- Datum, mm: x centreline, y port face, z nose underside.
- Closes the underside of an optical module's metal casing and clamps its contents upward. It must conduct, to keep radio noise in.
- Casing opening: 16.4 wide at y 9–18.9 and 48.9–63.2, 14.5 between; over that width the casing is free up to z 7.1 at y 18.5–50.1, where a 0.6 sealing bead needs 25% squeeze.
- Outside: nothing below z 1.5 behind y 18.8, or below z 0 ahead of it.
- Countersunk M1.6 screws, heads 2.4, at x ±6.2: y 16.9 (boss foot z 2.1) and y 54 (z 2.6).
- Board: underside z 3.75, uncovered from y 63.2 to 69.5; free edges near x ±7.1 on both sides of the rear screws; front end 12.6 wide, from y 36.2.
- Card gasket under the board: 13 wide, 1.0 high, y 61–62.3, squeezed 20%.
- Two 2.9 barrels: x ±3.125, axis z 5.2, free at y 13.6–14.3 and 16–17.5. Between, a port gasket round both, 10.4 wide and 4.6 high, stands in a groove at y 14.3–15.8 and is squeezed to 4.3, centred on the axis.
- Two ports ahead of the barrels, 4.7 wide: floor z 2.83, left open by the casing at y 9–13.6.
- Optical boxes: undersides z 3.1, on 1.0 pads squeezed 20%.
- Contents push down with 13 N in all.
- 100,000 a year.

The screws stand 37 mm apart and 13 N pushes between them. A flat plate 0.8 thick, all that fits between the outside and the pads, would bow about 0.17 mm and slacken the seals. The casing leaves height at the sides, so the cover becomes a channel with walls about 0.65 thick up to z 6.65. Its bow falls to about 0.003 mm, and the wall tops leave the beads 0.45.

It is die-cast zinc, nickel plated so that the seams conduct. All features draw up or down, so the die needs no slides, and the countersunk holes are cored.

Board and barrels vary in size. Small ribs, 0.3 × 0.6, overlap the barrels by 0.03 and the board by 0.13, and crush as the screws close. The board's four ribs stand close on both sides of the rear screws, so that a thick board does not bend the plate.

A 1.0 board comes ±0.1 thick. With an overlap of only 0.03, a thin one would lie 0.07 clear of the ribs and not be clamped; with rails at z 3.65, a thick one would come down to them and leave the ribs no room to crush. So the board's ribs rise to z 3.88, and the rails that carry them stop at z 3.35. The overlap is 0.03 to 0.23, on ribs 0.53 high. The two rests under the board's front end stop at z 3.65, where a thick board just meets them: at z 3.75 they would bend it up by 0.1 and strain its solder joints.

The floor at z 2.3 leaves the box pads 0.8. The rear screw heads end 0.1 inside the outer face.

CAD program (FreeCAD, mm):

```python
"""Cover. Closes the underside."""

import math

import FreeCAD as App
import Part
from FreeCAD import Vector

WIDTH = 18.35
BOTTOM = 1.5
HALF = WIDTH / 2
NOSE_Y = 18.8
WALL_END = 63.1
LIP_HALF, LIP_Y, LIP_TOP, LIP_LEAD = 6.8, 68.5, 2.1, (0.5, 0.3)  # the cover's lip under the card, and its lead into the cage
DRAFT, FINE_DRAFT, PLAY, GAP = 1.5, 0.6, 0.05, 0.1
BLOCK_Y = 9
LC_X = 6.25 / 2
LC_Z = 5.2
LC_PORT = 4.69
MOUTH = LC_PORT + PLAY
CATCH_Y = 4.8
BACK_Y = CATCH_Y + 8.8
LEDGE_Z, REAR_LEDGE_Z, FLOOR_Z, COVER_HALF = 2.1, 2.6, 2.3, 8.1
CHANNEL_HALF, CHANNEL_IN, CHANNEL_Y, CHANNEL_END, CHANNEL_TOP = 7.15, 6.48, 18.6, 50, 6.65  # between its screws the cover is a channel
SILL_Y, SILL_Z = 19.6, 3.1  # the sill ties the channel to the cover's nose
ROOM_Y = 17.5
ROOM_END = 60.9
SLOT_HALF = 5.3
SLOT_Y = 14.3
SLOT_END = 15.8
SADDLE_Z = 4
SEAT_HALF, SEAT_Y, RAIL_W, RELIEF = 7.5, 49, 0.6, 0.3  # the board's edges lie between seat and rails; the rear walls stand off its tracks
RIB_W, RIB_L, PINCH = 0.3, 0.6, 0.03  # the screws crush the cover's ribs on the board and the receptacles, and clamp them to the shell
RIB_YS, REST_Y, REST_W = (51.7, 56.4), 41.2, 0.6  # ribs under the board, close on both sides of each rear screw, and the rests under its front end
BOARD_VARY, RAIL_DROP = 0.1, 0.4  # the board's thickness varies by this either way; the rails lie this far below it, so that their ribs have room to crush
ROOT_R = 0.4
SCREW_X, NOSE_SCREW_Y, REAR_SCREW_Y, BOSS_D = 6.2, 16.9, 54, 3
SCREW_D = 1.6
HEAD_D = 2.4
HEAD_H = 0.5
SCREWS = [(s * SCREW_X, y, z) for y, z in ((NOSE_SCREW_Y, LEDGE_Z), (REAR_SCREW_Y, REAR_LEDGE_Z)) for s in (-1, 1)]  # the foot of each boss
SCREW_GRIP = 1
STRIP_GAP = 0.8
STRIP_END = WALL_END - 0.7
GASKET_ROOM = 4.3
BARREL_D = 2.9
SADDLE_R = BARREL_D / 2 + PLAY  # a barrel's radius with its play; the cover's saddles are cut 0.1 wider still, so that only their ribs touch the barrels
BOARD_Z = BOTTOM + 2.25


def block(x0, x1, y0, y1, z0, z1, draft=0):
    """A block that narrows from z0 to z1 by its draft."""
    a, b, height = (x1 - x0) / 2, (y1 - y0) / 2, abs(z1 - z0)
    inset = height * math.tan(math.radians(draft))
    solid = Part.makeWedge(-a, 0, -b, inset - b, inset - a, a, height, b, b - inset, a - inset)
    solid = solid.rotated(Vector(0, 0, 0), Vector(1, 0, 0), 90 if z1 > z0 else -90)
    return solid.translated(Vector((x0 + x1) / 2, (y0 + y1) / 2, z0))


def cover_plate():
    """Wide at the screws, and as narrow as its channel between them."""
    half, front, corner = COVER_HALF, BLOCK_Y + GAP, 1.3
    # A square standing on its corner bevels the front corners of the nose
    side = 2 * NOSE_Y
    bevel = (
        block(0, side, 0, side, LEDGE_Z, 0, DRAFT)
        .rotated(Vector(0, 0, 0), Vector(0, 0, 1), 45)
        .translated(Vector(0, front + corner - half, 0))
    )
    nose = block(-half, half, front, NOSE_Y, LEDGE_Z, 0, DRAFT).common(bevel)
    return (
        nose
        .fuse(block(-CHANNEL_HALF, CHANNEL_HALF, NOSE_Y - 1, SEAT_Y + 1, LEDGE_Z, 0, DRAFT))
        .fuse(block(-half, half, SEAT_Y, WALL_END, LEDGE_Z, 0, DRAFT))
    )


rail, saddle, bed = SEAT_HALF - GAP - PLAY, SADDLE_R - GAP, LC_Z - GASKET_ROOM / 2
cover = cover_plate().cut(block(-HALF, HALF, NOSE_Y - GAP, LIP_Y, 0, BOTTOM, DRAFT))

lead = Part.Face(Part.makePolygon([
    Vector(-LIP_HALF, LIP_Y - LIP_LEAD[0], BOTTOM),
    Vector(-LIP_HALF, LIP_Y, BOTTOM),
    Vector(-LIP_HALF, LIP_Y, BOTTOM + LIP_LEAD[1]),
    Vector(-LIP_HALF, LIP_Y - LIP_LEAD[0], BOTTOM),
])).extrude(Vector(2 * LIP_HALF, 0, 0))
lip = Part.makeBox(2 * LIP_HALF, LIP_Y - WALL_END + 1, LIP_TOP - BOTTOM, Vector(-LIP_HALF, WALL_END - 1, BOTTOM))
corners = [e for e in lip.Edges if e.CenterOfMass.y > LIP_Y - GAP and abs(e.CenterOfMass.x) > LIP_HALF - GAP]
lip = lip.makeFillet(0.5, corners).cut(lead)
cover = cover.fuse(lip)

# Channel with its sill, and the rests for the board's front end
cover = cover.fuse(block(-CHANNEL_HALF, CHANNEL_HALF, CHANNEL_Y, CHANNEL_END, LEDGE_Z, CHANNEL_TOP, FINE_DRAFT))
for y, floor in ((ROOM_Y, SILL_Z), (SILL_Y, FLOOR_Z)):
    room = block(-CHANNEL_IN, CHANNEL_IN, y, CHANNEL_END + 1, CHANNEL_TOP, floor, FINE_DRAFT)
    roots = [e for e in room.Edges if e.CenterOfMass.z < CHANNEL_TOP - GAP]
    cover = cover.cut(room.makeFillet(ROOT_R, roots))
for x in (-CHANNEL_IN, CHANNEL_IN):
    cover = cover.fuse(block(x - REST_W, x + REST_W, REST_Y - REST_W, REST_Y + REST_W, FLOOR_Z, BOARD_Z - BOARD_VARY, DRAFT))

# Rear plate; rails with crush ribs for the board; bed and lip for the card gasket
cover = cover.fuse(block(-COVER_HALF, COVER_HALF, SEAT_Y, WALL_END, LEDGE_Z, REAR_LEDGE_Z, DRAFT))
for x in (RAIL_W / 2 - rail, rail - RAIL_W / 2):
    for y0, y1 in ((SEAT_Y + PLAY, REAR_SCREW_Y - BOSS_D / 2 - 2 * GAP), (REAR_SCREW_Y + BOSS_D / 2 + 2 * GAP, WALL_END - PLAY)):
        cover = cover.fuse(block(x - RAIL_W / 2 - PLAY, x + RAIL_W / 2 + PLAY, y0, y1, REAR_LEDGE_Z, BOARD_Z - RAIL_DROP, DRAFT))
    for y in RIB_YS:
        cover = cover.fuse(block(x - RIB_W / 2, x + RIB_W / 2, y - RIB_L / 2, y + RIB_L / 2, BOARD_Z - RAIL_DROP, BOARD_Z + BOARD_VARY + PINCH, DRAFT))
for y, depth in ((ROOM_END, STRIP_GAP), (STRIP_END, RELIEF)):
    cover = cover.fuse(block(-rail + GAP, rail - GAP, y, WALL_END - PLAY, REAR_LEDGE_Z, BOARD_Z - depth, DRAFT))

# Rear floors of the ports; bed of the port gasket; lower saddles with their crush ribs
cover = cover.fuse(block(2 * GAP - SLOT_HALF, SLOT_HALF - 2 * GAP, SLOT_Y + GAP, SLOT_END - GAP, LEDGE_Z, bed, DRAFT))
for x in (-LC_X, LC_X):
    cover = (
        cover
        .fuse(block(x - LC_PORT / 2 + PLAY, x + LC_PORT / 2 - PLAY, BLOCK_Y + GAP, BACK_Y - GAP, LEDGE_Z, LC_Z - MOUTH / 2, DRAFT))
        .fuse(block(x - saddle, x + saddle, BACK_Y - 1, SLOT_Y, LEDGE_Z, LC_Z - MOUTH / 2, DRAFT))
        .fuse(block(x - saddle, x + saddle, BACK_Y + PLAY, CHANNEL_Y + GAP, LEDGE_Z, bed, DRAFT))
    )
    for y0, y1 in ((BACK_Y, SLOT_Y), (SLOT_END + 2 * GAP, ROOM_Y)):
        barrel = Part.makeCylinder(SADDLE_R + GAP, y1 - y0, Vector(x, y0, LC_Z), Vector(0, 1, 0))
        cover = (
            cover
            .fuse(block(x - saddle, x + saddle, y0, y1, LEDGE_Z, SADDLE_Z, FINE_DRAFT))
            .cut(barrel)
            .fuse(block(x - RIB_W / 2, x + RIB_W / 2, y1 - PLAY - RIB_L, y1 - PLAY, bed, LC_Z - BARREL_D / 2 + PINCH))
        )

# Cored, countersunk screw holes
rim, hole = HEAD_D / 2 + PLAY, SCREW_D / 2 + GAP
for x, y, z in SCREWS:
    cone = z - SCREW_GRIP + HEAD_H - (HEAD_D - SCREW_D) / 2 - PLAY
    profile = [
        (0, 0), (rim + PLAY, 0), (rim, cone),
        (hole + PLAY / 2, cone + rim - hole - PLAY / 2), (hole, z), (0, z), (0, 0),
    ]
    core = (
        Part.Face(Part.makePolygon([Vector(x + r, y, h) for r, h in profile]))
        .revolve(Vector(x, y, 0), Vector(0, 0, 1), 360)
    )
    cover = cover.cut(core)

result = cover.removeSplitter()
Part.show(result)
```
